- Closes a screw hole on the flank of a toy robot, so that children see a clean wheel hub instead of a screw.
- The hole is round and straight, 9.0 mm in diameter and 3.0 mm deep, in hard plastic.
- A screw head sits in the middle of its floor: 4.4 mm across and 1.9 mm high at its centre.
- The cap may stand up to 1 mm proud of the hub's face.
- It must stay in through rough play and drops. A repairer prises it out with a small blade and pushes the same cap back in.
- Four to a robot, 400,000 a year.

The cap has to hold by itself and still come out whole, so it is a soft plug moulded in TPE. A bead 9.3 mm across, 0.8 mm above the foot, is squeezed by 0.15 mm all round in the 9.0 mm hole. That is the whole fastening.

The underside is hollow, 2.1 mm high in the middle, which clears the 1.9 mm screw head by 0.2 mm. The hollow also leaves a thin skirt behind the bead, which can give as the cap goes in.

The top is a shallow dome. Its edge lies 0.5 mm below the hub's face, where fingers find little to pick at, and its crown stands 0.5 mm above. The mould parts at the bead, the widest line, so both sides draw freely. The gate sits there too, hidden in the hole.

The model, in build123d:

```python
"""Hub cap. A soft plug, so that it can be prised off its screw. Its bead is squeezed in the hole and holds it."""

import math
from build123d import *

hub_seat_x = 48.3
hub_x = 51.3
cap_d = 9
ADD = Mode.ADD
TOOL = Mode.PRIVATE
ACROSS = {"x": Plane.YZ, "y": Plane(origin=(0, 0, 0), x_dir=(0, 0, 1), z_dir=(0, 1, 0)), "z": Plane.XY}


def dome(r, z, rise):
    """A ball's cap, from its rim at (r, z) to the axis."""
    radius = (r * r + rise * rise) / (2 * rise)
    return [(r, z), (r / 2, z + rise - radius + math.sqrt(radius ** 2 - r * r / 4)), (0, z + rise)]


def unpacked(corners):
    """A list among the corners is a curve through its points."""
    return [p for c in corners for p in (c if isinstance(c, list) else [c])]


def winding(corners):
    points = unpacked(corners)
    return math.copysign(1, sum(a[0] * b[1] - a[1] * b[0] for a, b in zip(points, points[1:] + points[:1])))


def sketch(corners):
    """The face inside an outline of corners, rounded corners and curves."""
    if winding(corners) < 0:
        corners = [c[::-1] if isinstance(c, list) else c for c in corners[::-1]]
    ends = [(Vector(c[0][:2]), Vector(c[-1][:2])) if isinstance(c, list) else (Vector(c[:2]),) * 2 for c in corners]
    runs = []
    for k, c in enumerate(corners):
        p = ends[k][0]
        if isinstance(c, list):
            points = [Vector(q[:2]) for q in c]
            runs.append((*ends[k], Edge.make_three_point_arc(*points) if len(c) == 3 else Edge.make_spline(points)))
        elif len(c) > 2 and c[2]:
            back, on = (ends[k - 1][1] - p).normalized(), (ends[(k + 1) % len(ends)][0] - p).normalized()
            half = math.radians(back.get_angle(on)) / 2
            a, b = p + back * (c[2] / math.tan(half)), p + on * (c[2] / math.tan(half))
            runs.append((a, b, Edge.make_three_point_arc(a, p + (back + on).normalized() * (c[2] / math.sin(half) - c[2]), b)))
        else:
            runs.append((p, p, None))
    edges = []
    for (_, last, curve), (first, _, _) in zip(runs, runs[1:] + runs[:1]):
        edges += [curve] if curve else []
        edges += [Edge.make_line(last, first)] if (first - last).length > 1e-6 else []
    return Face(Wire(edges))


def across(axis, corners, way=1):
    """An outline as it is drawn on the plane across that axis, seen from either side."""
    def drawn(c):
        a, b = (c[1], c[0]) if axis == "y" else c[:2]
        return (a, b * way, *c[2:])
    return [across(axis, c, way) if isinstance(c, list) else drawn(c) for c in corners]


def apply(solids, mode, at=None):
    solids = [at * s for s in solids] if at else solids
    if mode != TOOL:
        add(solids, mode=mode)
    return solids[0] if len(solids) == 1 else solids


def turned(axis, section, place=(0, 0), mode=ADD, at=None, sweep=360, begin=37):
    """Revolves a section of (radius, height) about an axis through that place."""
    face = Rot(Z=begin) * (Plane.XZ * sketch(section))
    solid = revolve(face, Axis.Z, sweep, mode=TOOL).solid()
    return apply([ACROSS[axis] * (Pos(across(axis, [place])[0]) * solid)], mode, at)


r, height = cap_d / 2, hub_x - hub_seat_x
with BuildPart() as part:
    turned("z", [(r - 1.2, 0), (r - 0.3, 0), (r + 0.15, 0.8), (r, 1.6), dome(r - 0.02, height - 0.5, 1), (0, 2.1), (1.6, 2.1), (r - 1.25, 1.3)])

result = part.part
```
